Design the piece that takes a rough-vacuum line through a cabinet wall. The datum is the wall's outer face; the wall is 2 mm sheet with a 17 mm hole.

Outside, a ball valve screws on. Its port is G3/8, faced, 9 mm deep, with an 8 mm bore, and it seals on a self-centring bonded ring of 17.3 x 23.8 x 2 mm. The valve must be screwed tight first and then set with its handle up.

Inside, a G3/8 locknut 6 mm high bears on the wall. Behind it a flange with a G3/8 socket 11 mm deep is screwed on. The socket's flat floor lies 21 mm in from the datum and seals on a 10 x 1.5 mm O-ring, to be squeezed by 20 to 28%.

Don't narrow the 8 mm bore. A hose hangs on each side, with 1 bar outside and vacuum within. 40 a year.

Everything here is a thread or a sealing face on one axis, so it is turned, from 304 hexagon bar. Each face is cut in one chucking with its thread and comes out square to it.

The hexagon is 24 mm across flats and 5 mm thick. Its chamfered face is still 23.8 mm across, just enough for the bonded ring. The outer stud is 9 mm long; the ring takes 2, so 7 enter the port and the tip stays 2 mm off its floor.

The valve is tightened on the hexagon. The whole piece is then turned until the handle is up, and the locknut holds it.

The inner shank ends in a plain nose, 10 mm across and 1.15 mm long, that bottoms in the flange. The O-ring round it is left 1.15 of its 1.5 mm, a squeeze of 23%. Both threads have a 2 mm relief at the hexagon.

CAD program (OpenSCAD, mm):

```openscad
// Foreline bulkhead. G3/8 at both ends. The valve is screwed tight on it first; the nut inside the wall then holds it handle up. z = 0 is the wall's outer face.

$fn = 96;

G38 = [16.66, 1.337];  // outside diameter, pitch
G38_STUD = 9;
WALL = 2;
BULKHEAD_AF = 24;
BULKHEAD_HEX = 5;
VALVE_BORE = 8;
BULKHEAD_SHANK = 21;
NOSE_SEAL = [10, 1.5];
NOSE_H = 1.15;  // the nose bottoms in the inner flange and leaves the O-ring round it squeezed by 23%
eps = 0.01;

// The diameter just under an outside thread.
function root_of(d, pitch) = round(10 * (d - 1.3 * pitch)) / 10;

module hexagon(af, height) {
    cylinder(r = af / 2 / cos(30), h = height, $fn = 6);
}

// An outside thread, chamfered to its root, with a relief groove at the shoulder.
// The neck reaches eps into the body behind the shoulder.
module threaded_end(d, shoulder, tip, relief, pitch) {
    r = d / 2;
    root = root_of(d, pitch) / 2;
    out = sign(tip - shoulder);
    rotate_extrude()
        polygon([
            [0, shoulder - out * eps],
            [root, shoulder - out * eps],
            [root, shoulder + out * relief],
            [r, shoulder + out * relief],
            [r, tip - out * (r - root)],
            [root, tip],
            [0, tip]
        ]);
}

// A hexagon with its corners chamfered at both ends.
module nut(af, height) {
    edge = 0.06 * af;
    intersection() {
        rotate_extrude()
            polygon([
                [0, 0],
                [af / 2 - 0.1, 0],
                [0.6 * af, edge],
                [0.6 * af, height - edge],
                [af / 2 - 0.1, height],
                [0, height]
            ]);
        translate([0, 0, -eps])
            hexagon(af, height + 2 * eps);
    }
}

module bulkhead() {
    difference() {
        union() {
            nut(BULKHEAD_AF, BULKHEAD_HEX);
            threaded_end(G38[0], BULKHEAD_HEX, BULKHEAD_HEX + G38_STUD, 2, G38[1]);
            threaded_end(G38[0], 0, NOSE_H - BULKHEAD_SHANK, WALL, G38[1]);
            translate([0, 0, -BULKHEAD_SHANK])
                cylinder(d = NOSE_SEAL[0], h = BULKHEAD_SHANK + eps);
        }
        translate([0, 0, -BULKHEAD_SHANK - eps])
            cylinder(d = VALVE_BORE, h = BULKHEAD_SHANK + BULKHEAD_HEX + G38_STUD + 2 * eps);
    }
}

bulkhead();
```
